Five contact pins must stand upright on a motor's winding so that a circuit board can be plugged onto them. This part holds and insulates them; 1,500 are needed a year.

Heights are from the top of the coils, on which it is glued:
- A metal floor from 0.4 to 2.0 mm has a round-ended window, 26.1 x 5.1 mm, through which the part enters from below. One long side of the window opens, over 21 mm of its length, into a way 3.45 mm wide for the leads, so it is the round ends that fix the part's position.
- Pins: 4.5 mm pitch on the window's long axis, centred. Each has a knurled tail, 1.58 mm across and 2.2 mm long, under a 2.5 mm collar. The collar's underside sits at 3.0 mm.
- Tails must stay clear of the coils.
- Leads are soldered to the pins in place. The winding may reach 110 °C.

Soldering beside the pins would soften many plastics, so I use phenolic laminate, which doesn't melt. A mould would hardly pay for so simple a shape at 1,500 a year. It is drilled, chamfered and cut from sheet in one set-up.

The outline is a round-ended slot, 26 x 5 mm, with 0.1 mm of play in the window. The upper edge has a 0.5 mm chamfer to lead it in from below.

At 3 mm high the block passes right through the floor and stands 1 mm above it. The 2.2 mm tails then end 0.8 mm above the coils.

Five 1.5 mm holes grip the 1.58 mm knurls. A small countersink at each mouth starts the pin straight.

CAD program (OpenSCAD, mm):

```openscad
// Terminal block. z = 0 lies on the coils.

$fn = 96;

LEAD_IN = 0.5;
MOUTH = 0.2; // width of the countersink round each pin hole
PLUG_PITCH = 4.5;
PLUG_WAYS = 5;
BLOCK_L = 26;
BLOCK_W = 5;
BLOCK_H = 3;
BLOCK_HOLE = 1.5;
PLUG_YS = [for (k = [0 : PLUG_WAYS - 1]) (k - (PLUG_WAYS - 1) / 2) * PLUG_PITCH];
eps = 0.01;

module body() {
    hull()
        for (y = [-1, 1] * (BLOCK_L - BLOCK_W) / 2)
            translate([0, y, 0]) {
                cylinder(h = BLOCK_H - LEAD_IN, r = BLOCK_W / 2);
                cylinder(h = BLOCK_H, r = BLOCK_W / 2 - LEAD_IN);
            }
}

// through hole with a 90 degree countersink at the top
module pin_hole() {
    r = BLOCK_HOLE / 2;
    rotate_extrude()
        polygon([
            [0, -eps],
            [r, -eps],
            [r, BLOCK_H - MOUTH],
            [r + MOUTH + eps, BLOCK_H + eps],
            [0, BLOCK_H + eps]
        ]);
}

difference() {
    body();
    for (y = PLUG_YS)
        translate([0, y, 0])
            pin_hole();
}
```
